- Body-side half of a toy's left upper arm, which a child poses by hand; 60,000 a year.
- Datum: toy's side view x, y; z from the arm's parting toward the torso, in mm.
- Rim shared with the outer half, through (−36, 228)/(−31, 220), (−43, 230)/(−30, 213), (−54, 227)/(−37, 205), (−62, 216)/(−48, 203), (−68, 203)/(−58, 193.5).
- One 2.3 mm screw joins the halves at (−56, 209), from this side; the outer half's spigot there is 4.2 across, 1 long.
- Shoulder (−45, 217): torso face at z = 8.4, bore 8.2 narrowing to 8.0 over 9 mm, with an O-ring of 1.5 mm cord in its last 2 mm. Two slots in the face, 2.65 deep, reach 7.1 from the centre and let 4 mm lugs swing ±45° from the x direction. A flange with a 2.3 mm screw retains the arm.
- Elbow (−71, 190): 8 mm pin with an O-ring of 1.5 mm cord; the forearm leaves 3.1 in z, 14.6 across, and an opening for a 10 mm neck.
- Twist: 0.34 N m.

The torso face is only 8.4 mm from the parting, so I keep this half's skin within 7.7 mm. It is an ABS moulding with a 1.6 mm wall.

The shoulder journal is moulded on. It is 8 mm at its root and tapers by 0.7° like its bore, so the play stays even and the part draws. A pilot hole in its end takes the flange's screw.

Two lugs beside the journal, 4 mm wide and 2.4 mm high, stop the arm at ±45°. At 0.34 N m each takes 340 / (2 × 5.4) = 31 N, about 5 MPa on its flank.

At the elbow a tongue 14 mm across and 3 mm thick ends the arm, on a 10 mm neck. Half of the O-ring's groove is sunk in its parting face, so closing the arm traps the ring.

The screw's head sits in a well on this side, where the body hides it.

The part in build123d (millimetres):

```python
"""Left upper arm inner. It is drawn with Z toward the torso and mirrored at the end, so in the result the torso lies toward -Z."""

import math
from collections import namedtuple
from functools import cache
from itertools import accumulate
from build123d import *

THIN_WALL = 1.6
DRAFT = 1.0
RIM_DRAFT = 3.0
SKIRT = 1.0
LINE = 1.0  # width of a panel line
PLAY = 0.25
LEAD = 0.3
Screw = namedtuple("Screw", "d length head head_height pilot clear boss well floor")
LARGE, SMALL = Screw(2.6, 8, 4.9, 2.16, 2.1, 2.9, 5.6, 5.6, 2.0), Screw(2.3, 6, 4.4, 1.91, 1.8, 2.6, 5.0, 5.0, 1.4)
SPIGOT = 1.0  # each pilot boss enters its mate this far and locates the halves
FLOAT, SEAT_SLOT = 0.6, 1.0  # on large shells, whose shrinkage scatters: how much wider the seats that don't locate are, and the travel in the slotted one
UPPER_ARM = ((-36, 228, -31, 220, 4, 2.4, 2.4, 0.5), (-43, 230, -30, 213, 9, 2.4, 2.4, 0.5), (-54, 227, -37, 205, 11, 2.6, 2.6, 0.5),
             (-62, 216, -48, 203, 9.5, 2.8, 2.8, 0.5), (-68, 203, -58, 193.5, 7.5, 3, 3, 0.5))
SHOULDER = (-45, 217)
SHOULDER_FACE = 34.6
SHOULDER_BEARING = 9.0
SHOULDER_JOURNAL = 8.0
SHOULDER_LUG = (6.8, 4.0, 2.4)  # reach, width and height of the two lugs that stop the arm
ARM_OUT = 43.0
ELBOW = (-71, 190)
ARM_INNER = 0.7
ARM_SCREW = (-56, 209)
ELBOW_TONGUE = (14.0, 3.0, 10.0)
ELBOW_PIN = 8.0
ARM_RING = (7.5, 1.5)
ADD = Mode.ADD
CUT = Mode.SUBTRACT


def tan(degrees):
    return math.tan(math.radians(degrees))


def polar(at, radius, degrees):
    return (at[0] + radius * math.cos(math.radians(degrees)), at[1] + radius * math.sin(math.radians(degrees)))


def bearing(a, b):
    return math.degrees(math.atan2(b[1] - a[1], b[0] - a[0]))


def grown(points, by):
    """The corners of a closed outline, moved outward."""
    turn = math.copysign(1, sum(p[0] * q[1] - q[0] * p[1] for p, q in zip(points, [*points[1:], points[0]])))
    out = []
    for k, p in enumerate(points):
        a, b = (Vector(p) - Vector(points[k - 1])).normalized(), (Vector(points[(k + 1) % len(points)]) - Vector(p)).normalized()
        shift = Vector(a.Y + b.Y, -a.X - b.X) * (turn * by / (1 + a.dot(b)))
        out.append((p[0] + shift.X, p[1] + shift.Y))
    return out


def contour(outline, grow=0.0, z=0.0):
    """The edges of a closed outline. Points of it are joined by lines; a list of points among them is a smooth run."""
    runs = [run if isinstance(run, list) else [run] for run in outline]
    points, edges, k = [Vector(*p, z) for p in grown([p for run in runs for p in run], grow)], [], 0
    if len(runs) == 1:
        return [Edge.make_spline(points, periodic=True, parameters=list(range(len(points) + 1)))]
    for run in runs:
        if len(run) > 1:
            edges.append(Edge.make_spline(points[k:k + len(run)]))
        k += len(run)
        edges.append(Edge.make_line(points[k - 1], points[k % len(points)]))
    return edges


class Slab(BasePartObject):
    """An outline raised from z0 to z1. It is true at z0 and narrows toward z1 by the draft (a negative draft widens it)."""

    def __init__(self, outline, z0, z1, draft=DRAFT, grow=0.0, mode=Mode.ADD):
        foot, head = contour(outline, grow, z0), contour(outline, grow - abs(z1 - z0) * tan(draft), z1)
        sides = [Face(Wire.make_polygon([a @ 0, a @ 1, b @ 1, b @ 0])) if a.geom_type == GeomType.LINE else Face.make_surface_from_curves(a, b) for a, b in zip(foot, head)]
        super().__init__(Solid(Shell([Face(Wire(foot)), Face(Wire(head)), *sides])), mode=mode)


class Post(BasePartObject):
    """A round post of diameter d at z0 that narrows toward z1 by the draft."""

    def __init__(self, d, z0, z1, draft=0.0, mode=Mode.ADD):
        plane, height = Plane((0, 0, z0), x_dir=(1, 0, 0), z_dir=(0, 0, z1 - z0)), abs(z1 - z0)
        super().__init__(Solid.make_cone(d / 2, d / 2 - height * tan(draft), height, plane) if draft else Solid.make_cylinder(d / 2, height, plane), mode=mode)


class Pilot(Post):
    """The cored hole for a tapping screw, from its mouth at z0."""

    def __init__(self, screw, z0, z1, mode=CUT):
        super().__init__(screw.pilot + 0.1, z0, z1, 0.7, mode)


def lead_in(d, z, way, size=LEAD, mode=CUT):
    """Chamfers the mouth, at z, of a hole that runs up (1) or down (-1) from there."""
    Post(d + 2 * size + 0.2, z - way * 0.1, z + way * (size + 0.1), 45, mode=mode)


def spigot(d, z0, z1, draft=0.0, size=LEAD, slope=45):
    """A post that ends at z1 in a lead-in."""
    neck_z = z1 - math.copysign(size, z1 - z0)
    with BuildPart() as pin:
        Post(d, z0, neck_z, draft)
        Post(d - 2 * abs(neck_z - z0) * tan(draft), neck_z, z1, slope)
    add(pin.part)


def bar(a, b, width):
    """The outline of a straight rib from a to b."""
    way = bearing(a, b)
    return [polar(a, width / 2, way - 90), polar(b, width / 2, way - 90), polar(b, width / 2, way + 90), polar(a, width / 2, way + 90)]


def faired(rows):
    """A smooth curve through rows of sizes, as a function of the distance along it, and the distance at which each row lies."""
    steps = [max(abs(v - u) for u, v in zip(a[:5], b[:5])) / 2 + math.dist(a[:5], b[:5]) / 3 for a, b in zip(rows, rows[1:])]
    rates = [[(v - u) / h for u, v in zip(a, b)] for a, b, h in zip(rows, rows[1:], steps)]
    inner = [[(p * j + q * h) / (h + j) for p, q in zip(a, b)] for a, b, h, j in zip(rates, rates[1:], steps, steps[1:])]
    slopes, marks = [rates[0], *inner, rates[-1]], [0, *accumulate(steps)]

    def row(s):
        k = max(0, min(sum(m <= s for m in marks) - 1, len(steps) - 1))
        h, t = steps[k], (s - marks[k]) / steps[k]
        if not 0 <= t <= 1:
            return [a + r * h * t for a, r in zip(rows[k], rates[k])]
        return [(1 + 2 * t) * (1 - t) ** 2 * a + t * (1 - t) ** 2 * h * p + t * t * (3 - 2 * t) * b + t * t * (t - 1) * h * q
                for a, b, p, q in zip(rows[k], rows[k + 1], slopes[k], slopes[k + 1])]

    return row, marks


def rib_points(rib, swells, count):
    """Points over one rib (ax, ay, bx, by, height, fullness at a, fullness at b, place of the crest), from just under the parting at a round to b."""
    ax, ay, bx, by, height, full_a, full_b, crest = rib
    length, fine = math.hypot(bx - ax, by - ay), []
    for k in range(241):
        turn, power, half = math.pi * k / 240, 2 / (full_a if k < 120 else full_b), length * (-crest if k < 120 else 1 - crest)
        rise = math.sin(turn) ** power if 0 < k < 240 else 0
        fine.append((length * crest + (half - math.copysign(height * tan(RIM_DRAFT) * rise, half)) * abs(math.cos(turn)) ** power * (k != 120), (height + SKIRT) * rise - SKIRT))
    run, points, i = [0, *accumulate(math.dist(p, q) for p, q in zip(fine, fine[1:]))], [], 0
    for k in range(count):
        s = run[-1] * k / (count - 1)
        while i < 239 and run[i + 1] < s:
            i += 1
        along, z = (p + (q - p) * (s - run[i]) / (run[i + 1] - run[i]) for p, q in zip(fine[i], fine[i + 1]))
        x, y = ax + (bx - ax) * along / length, ay + (by - ay) * along / length
        swell = sum(high * math.exp(-((x - cx) / rx) ** 2 - ((y - cy) / ry) ** 2) for cx, cy, rx, ry, high in swells)
        points.append(Vector(x, y, z + swell * max(z, 0) / height))
    return points


@cache
def hull(ribs, inset=0.0, span=None, past=(0, 0), lean=(DRAFT, DRAFT), swells=(), grid=(14, 15)):
    """Half of a sculpted body, lofted through its ribs. With inset it is the room inside a wall of that thickness.
    span: the first and last rib; past: how far each end runs on beyond them; lean: the draft of the two end faces."""
    row, marks = faired(ribs)
    first, last = (marks[k] for k in span or (0, -1))
    wires = []
    for k in range(grid[0]):
        s = first - past[0] + (last + past[1] - first + past[0]) * k / (grid[0] - 1)
        points, ahead = rib_points(row(s), swells, grid[1]), rib_points(row(s + 0.2), swells, grid[1])
        across = (points[-1] - points[0]).normalized()
        along = Vector(across.Y, -across.X, 0) * math.copysign(1, Vector(across.Y, -across.X, 0).dot(ahead[grid[1] // 2] - points[grid[1] // 2]))
        shear = tan(lean[0]) - (tan(lean[0]) + tan(lean[1])) * (s - first) / (last - first)
        moved = []
        for i, (p, q) in enumerate(zip(points, ahead)):
            tangent = (points[min(i + 1, grid[1] - 1)] - points[max(i - 1, 0)]).normalized()
            out = across * -tangent.Z + Vector(0, 0, tangent.dot(across))
            steep = min(math.hypot(1, (q - p).dot(out) / max((q - p).dot(along), 1e-6)), 2.5)
            p = p - out * (inset * steep) if 0 < i < grid[1] - 1 else p + across * (inset * steep * (-1 if i else 1)) - Vector(0, 0, inset / 4)
            moved.append(p + along * (shear * p.Z))
        wires.append(Wire([Edge.make_spline(moved, parameters=list(range(grid[1]))), Edge.make_line(moved[-1], moved[0])]))
    return Solid.make_loft(wires)


@cache
def hit(body, start, way):
    """Where a ray first meets a body."""
    return min((p for p, _ in body.find_intersection_points(Axis(start, way))), key=lambda p: (p - Vector(start)).dot(Vector(way)))


def top(body, at):
    """The point of a half body's surface over a point of the side view."""
    return hit(body, (*at, 200), (0, 0, -1))


def rounded(points, step=5.0):
    """Points along a polyline, close together at its corners, which are cut."""
    out = [Vector(points[0])]
    for k, (a, b) in enumerate(zip(map(Vector, points), map(Vector, points[1:]))):
        way, length = (b - a).normalized(), (b - a).length
        ease = min(1.6, length / 3)
        start, end = ease * (k > 0), length - ease * (k < len(points) - 2)
        parts = math.ceil((end - start) / step)
        out += [a + way * (start + (end - start) * i / parts) for i in range(k == 0, parts + 1)]
    return [(p.X, p.Y) for p in out]


def groove(body, points, width=LINE, depth=0.45):
    """A V-shaped panel line along a path of the side view, on a body's surface."""
    spots = [max(body.find_intersection_points(Axis((*p, 0), (0, 0, 1))), key=lambda found: found[0].Z) for p in points]
    sections = []
    for k, (p, out) in enumerate(spots):
        across = out.cross(spots[min(k + 1, len(spots) - 1)][0] - spots[max(k - 1, 0)][0]).normalized() * width
        sections.append((p - out * depth, p + out * depth + across, p + out * depth - across))
    marks = [0, *accumulate((b[0] - a[0]).length for a, b in zip(spots, spots[1:]))]
    lines = [Edge.make_spline(list(line), parameters=marks) for line in zip(*sections)]
    sides = [Face.make_surface_from_curves(lines[k - 1], lines[k]) for k in range(3)]
    return Solid(Shell([*sides, *(Face(Wire.make_polygon(sections[k])) for k in (0, -1))])).fix()


def trim():
    """Takes off what lies under the parting."""
    Box(800, 800, 50, align=(Align.CENTER, Align.CENTER, Align.MAX), mode=CUT)


def bosses(places, heads, screw=LARGE):
    """Leaves screw bosses standing in the room of a half shell."""
    with Locations(*places):
        Post(screw.well + 3 if heads else screw.boss, -2, 45, -DRAFT, mode=CUT)


def slotted_seat(d, degrees):
    """The room of a spigot's seat that is drawn out in that direction, with its lead-in."""
    with BuildPart() as seat:
        with BuildSketch(Plane.XY.offset(-1)):
            SlotCenterToCenter(SEAT_SLOT, d, degrees)
        extrude(amount=SPIGOT + 1)
        with BuildSketch(Plane.XY.offset(-0.1)):
            SlotCenterToCenter(SEAT_SLOT, d + 2 * LEAD + 0.2, degrees)
        extrude(amount=LEAD + 0.2, taper=45)
    return seat.part


def screw_holes(places, heads, room, screw=LARGE, datum=None):
    """On the side of the heads: a seat, a hole and a well. On the other: a spigot and a pilot hole, cored up to the wall of the room or to given depths.
    With a datum, the round fit there locates the halves, the farthest seat is a slot that points at it and clocks them, and the others are wide."""
    if not heads:
        with Locations(*places):
            spigot(screw.boss - 0.8, 0.5, -SPIGOT)
    with BuildPart() as holes:
        for k, at in enumerate(places):
            with Locations(at):
                if heads:
                    seat, free = screw.boss - 0.7, FLOAT if datum and at != datum else 0
                    if datum and at == max(places, key=lambda place: math.dist(place, datum)):
                        add(slotted_seat(seat, bearing(datum, at)))
                    else:
                        Post(seat + free, -1, SPIGOT)
                        lead_in(seat + free, 0, 1, mode=ADD)
                    Post(screw.clear + free / 2, 0, SPIGOT + screw.floor + 1)
                    Post(screw.well, SPIGOT + screw.floor, 50, -DRAFT)
                else:
                    depth = min(top(room, polar(at, 1.2, a)).Z - 0.2 for a in (0, 90, 180, 270)) if isinstance(room, Solid) else room[k]
                    Pilot(screw, -SPIGOT - 0.1, max(screw.length - screw.floor - 0.3, min(8 * screw.pilot, depth)), ADD)
    add(holes.part, mode=CUT)


def box_at(at, length, width, degrees):
    return bar(polar(at, -length / 2, degrees), polar(at, length / 2, degrees), width)


def ring_seat(journal, z0, z1, mode=CUT):
    """The room for a friction ring round a journal."""
    Post(journal + 1.6 * ARM_RING[1], z0, z1, mode=mode)


@cache
def upper_arm_half(inner):
    ribs = tuple((*rib[:4], max(rib[4] * ARM_INNER, min(rib[4], 6.4)), *rib[5:]) for rib in UPPER_ARM) if inner else UPPER_ARM
    skin, body, face = hull(ribs, grid=(12, 13)), hull(ribs, THIN_WALL, past=(-3, -THIN_WALL), grid=(12, 13)), ARM_OUT - SHOULDER_FACE
    with BuildPart() as room:
        add(body)
        bosses((ARM_SCREW,), inner, SMALL)
    with BuildPart() as arm:
        add(skin)
        if not inner:
            add([groove(skin, rounded(line)) for line in ([(-54, 220.5), (-50, 224.5), (-45, 224)], [(-58.5, 205.5), (-55, 213), (-47, 219), (-38, 219.5)], [(-52, 210), (-45, 208.5), (-37, 213.5)])], mode=CUT)
        Slab(bar(ELBOW, polar(ELBOW, 13, bearing(ELBOW, SHOULDER)), ELBOW_TONGUE[2]), -1.2, ELBOW_TONGUE[1], 0)
        with Locations(ELBOW):
            Post(ELBOW_TONGUE[0], -1.2, ELBOW_TONGUE[1])
            Post(ELBOW_PIN + PLAY, -2, 5, mode=CUT)
            ring_seat(ELBOW_PIN, -2, 1)
        if inner:
            with Locations(SHOULDER):
                Post(2 * SHOULDER_LUG[0] + 1.6, 1, face - 0.1, DRAFT)
                spigot(SHOULDER_JOURNAL, face - 0.1, face + SHOULDER_BEARING + 0.2, 0.7, 0.5, 35)
            Slab(box_at(SHOULDER, 2 * SHOULDER_LUG[0], SHOULDER_LUG[1], 0), face - 0.5, face + SHOULDER_LUG[2], 0)
        add(room.part, mode=CUT)
        trim()
        if inner:
            with Locations(SHOULDER):
                Pilot(SMALL, face + SHOULDER_BEARING + 0.3, face + 1)
        screw_holes((ARM_SCREW,), inner, (0,), SMALL)
    return arm.part


def tapping_screw(screw):
    with BuildPart() as part:
        with BuildSketch(Plane.XZ):
            Polygon((0, -screw.length), (0.25, -screw.length), (screw.d / 2, 0.8 * screw.d - screw.length), (screw.d / 2, 0), (screw.head / 2, 0),
                    (screw.head / 2, 0.58 * screw.head_height), (screw.head / 3, screw.head_height), (0, screw.head_height), align=None)
        revolve(axis=Axis.Z)
    return part.part


def make_screw():
    return tapping_screw(LARGE)


screw = make_screw()
piece = upper_arm_half(True)

with BuildPart() as other:
    add(piece.mirror(Plane.XY))

result = other.part
```
